In a planetary wheel drive, the first planet carrier can drift along its axis toward the end of the motor shaft. Both are steel, the shaft's end hardened, and they turn at different speeds: 3,500 rpm for the shaft, 700 for the carrier. Give them something that may rub.

The carrier has a central hole for it, 12 mm across and 8 mm deep with a flat floor. The hole is drilled, not reamed, so it can come out a few hundredths large. The shaft's end is flat and solid, and stands 1 mm from the carrier's face. The gears are spur gears, so there is no steady thrust, only light touches. Everything runs in gear oil. The part must stay in its hole for the drive's life. We build 120 drives a year.

Light, oiled rubbing against hard steel suits phosphor bronze, so this is a plain plug turned from bronze bar, parted off and faced.

Its length does the work. At 8.7 mm it sits on the hole's floor and stands 0.7 mm proud, which leaves 0.3 mm of play to the shaft. In normal running nothing touches; if the carrier drifts, bronze meets steel first. The speed difference of 2,800 rpm is 1.6 m/s at the edge of the contact face.

The diameter is 12.09 mm. In a drilled hole that is a few hundredths large, the plug still presses in tight, and the soft bronze yields before the carrier does. A 0.5 mm chamfer at each end starts it into the hole and takes the sharp edge off the rubbing face.

The part in CadQuery (millimetres):

```python
"""Thrust button, drawn where it sits in the drive: the shaft ends at z = 64, the rubbing face is at 64.3, the carrier's face at 65 and the hole's floor at 73."""

import cadquery as cq

EDGE = 0.5  # chamfer on turned corners that name no other
CARRIER_Z = (65, 128)
BUTTON_D, BUTTON_DEPTH, BUTTON_PLAY = 12, 8, 0.3  # a bronze button keeps the first carrier off the motor's shaft
SUN_Z = ((33, 64), (96, 126.5))
CAP_TIGHT = 0.045

bottom = SUN_Z[0][1] + BUTTON_PLAY
top = CARRIER_Z[0] + BUTTON_DEPTH

result = (
    cq.Workplane("XY", origin=(0, 0, bottom))
    .circle(BUTTON_D / 2 + CAP_TIGHT)
    .extrude(top - bottom)
    .faces("|Z")
    .edges()
    .chamfer(EDGE)
)
```
